Two hydraulic cylinders raise the cutting head of an underwater dredger. Each pulls on a pin held between the head's end wall and this part.

- Datum: the pin's axis. The pin is 25 mm in diameter and grips 46 mm in all.
- The end wall is 12 mm thick, and the cylinder's eye needs a 26 mm gap beside it.
- A 60 mm cross tube, to which this part is welded, runs parallel to the pin. Its centre is 63 mm forward and 8 mm above.
- Load: half of 34.4 kN, in either direction, as the cylinder swings.
- One shape must serve the left and right sides.
- Fresh water with sand.
- Yearly need: 40.

The pin's 46 mm grip, less the wall and the gap, leaves 8 mm for this plate, so I check whether that is enough. With a 28 mm radius round the pin, 15.5 mm of steel remains on each side: 17.2 kN / (2 x 15.5 x 8) = 69 MPa. S355 carries that with plenty in hand.

The other end is hollowed to the tube's 60 mm diameter and wraps about a third of the way round it. That gives some 60 mm of weld on each face, and the hollow sets the plate's distance from the tube. The plate can still roll round the tube and slide along it, so a bar through its pin hole and the end wall's, with a 26 mm spacer between the two, holds it while it is tacked.

It is a flat laser-cut piece with no bends or countersinks, so turning it over makes the other hand. The pin hole is reamed after welding, in line with the end wall's.

The part in CadQuery (millimetres):

```python
"""Lift cheek."""

import math
import cadquery as cq

DECK_X, DECK_Z, DECK_T = (-567, 434), 464, 8
TUBE = (40, 3, 5)  # side, wall, corner radius
TUBE_Z = DECK_Z - DECK_T - TUBE[0] / 2
PIN = 25
CHEEK_T, CLEVIS_GAP = 10, 26
CLEVIS_W = CLEVIS_GAP + 2 * CHEEK_T
LUG_REACH = 34
LUG_R = 25
HEAD_PLATE_T = 12
LIFT_CHEEK_T = CLEVIS_W - CLEVIS_GAP - HEAD_PLATE_T
LIFT_RAM = [(DECK_X[1] + LUG_REACH, TUBE_Z), (772, 462)]
CROSS_TUBE = (835, 470)
CROSS_TUBE_D = 60


def rel(point, origin):
    return (point[0] - origin[0], point[1] - origin[1])


def tangent_point(corner, r, side):
    """Where the line from a corner touches the circle of radius r round the origin."""
    angle = math.atan2(corner[1], corner[0]) + side * math.acos(r / math.hypot(*corner))
    return (r * math.cos(angle), r * math.sin(angle))


x, z = CROSS_TUBE
lobe_r = LUG_R + 3
lower = rel((x - 8, z - 26), LIFT_RAM[1])
upper = rel((x - 8, z + 26), LIFT_RAM[1])

cheek = (
    cq.Workplane("XY")
    .moveTo(*tangent_point(lower, lobe_r, -1))
    .lineTo(*lower)
    .lineTo(*upper)
    .lineTo(*tangent_point(upper, lobe_r, 1))
    .threePointArc((-lobe_r, 0), tangent_point(lower, lobe_r, -1))
    .close()
    .extrude(LIFT_CHEEK_T)
)

cross_tube = (
    cq.Workplane("XY")
    .pushPoints([rel(CROSS_TUBE, LIFT_RAM[1])])
    .circle(CROSS_TUBE_D / 2)
    .extrude(LIFT_CHEEK_T)
)
pin = cq.Workplane("XY").circle(PIN / 2).extrude(LIFT_CHEEK_T)

result = cheek.cut(cross_tube).cut(pin)
```
